A driverless, explosion-protected truck carries a small hand control on its hood, for moving it by hand. This part keeps the control in place on the move and lets go of it with one pull.

- Hand control: 66 mm wide, 200 long, 36 high, 380 g. It has a magnet of 30 N in its flat back, and two pockets there, 12 mm wide and 4 deep, 80 mm apart on the centre line.
- Hood: 3 mm plastic of an antistatic grade, sloping by 5° along the truck. It takes M4 screws with nuts behind.
- The control lies across the truck and must not slide off in a bend or when braking.
- Indoors, wiped with wet cloths, handled with gloves.
- 100 a year.

The magnet decides the material. Common stainless 304 hardly attracts it, while 430 does, and it stands wet cleaning without paint that the control would scratch. The cradle has no earth lead: it is screwed bare to the antistatic hood, which leads off the charge from wiping.

The cradle is a channel of 2 mm sheet, laser-cut and bent twice with an inside radius of 2. It is 72 mm wide inside, which leaves 3 mm on each side of the control, so it drops between the lips easily, but must still find the screw heads. Lips 16 high stop it from sliding along the truck and leave 22 mm of its sides free to grip. The ends are open; there the magnet holds by friction. At a coefficient of 0.15 its 30 N give 4.5 N, more than the 3.7 N with which the control would push at 1 g sideways. At 140 long, the cradle is shorter than the control, so both ends can be grasped.

Two 4.5 mm holes stand 80 apart, so that the heads of the M4 screws disappear in the control's pockets and its back lies flat on the steel. The screws have button heads, 7.6 wide and 2.2 high; a cap head, 4 high, would fill the pocket's whole depth. The heads have 2.2 mm of play all round, so the control must be shifted until they drop into the pockets. Short of that it stands on them, 2.2 mm off the steel, where the magnet holds far less and a bend can shake it off. Once it is seated, the heads stop it first, along the truck and across; the lips back them up only along the truck.

The model, in CadQuery:

```python
"""Pendant cradle."""

import cadquery as cq

CRADLE_SCREWS, CRADLE_T = [(-40, 0), (40, 0)], 2
LENGTH, WIDTH, HEIGHT = 140, 76, 16
RADIUS = 2  # inside the bends

channel = (
    cq.Workplane("XY")
    .box(LENGTH, WIDTH, HEIGHT, centered=(True, True, False))
    .edges("|X and <Z")
    .fillet(RADIUS + CRADLE_T)
)
inside = (
    cq.Workplane("XY", origin=(0, 0, CRADLE_T))
    .box(LENGTH, WIDTH - 2 * CRADLE_T, HEIGHT - CRADLE_T, centered=(True, True, False))
    .edges("|X and <Z")
    .fillet(RADIUS)
)
screws = cq.Workplane("XY").pushPoints(CRADLE_SCREWS).circle(4.5 / 2).extrude(CRADLE_T)

result = channel.cut(inside).cut(screws)
```
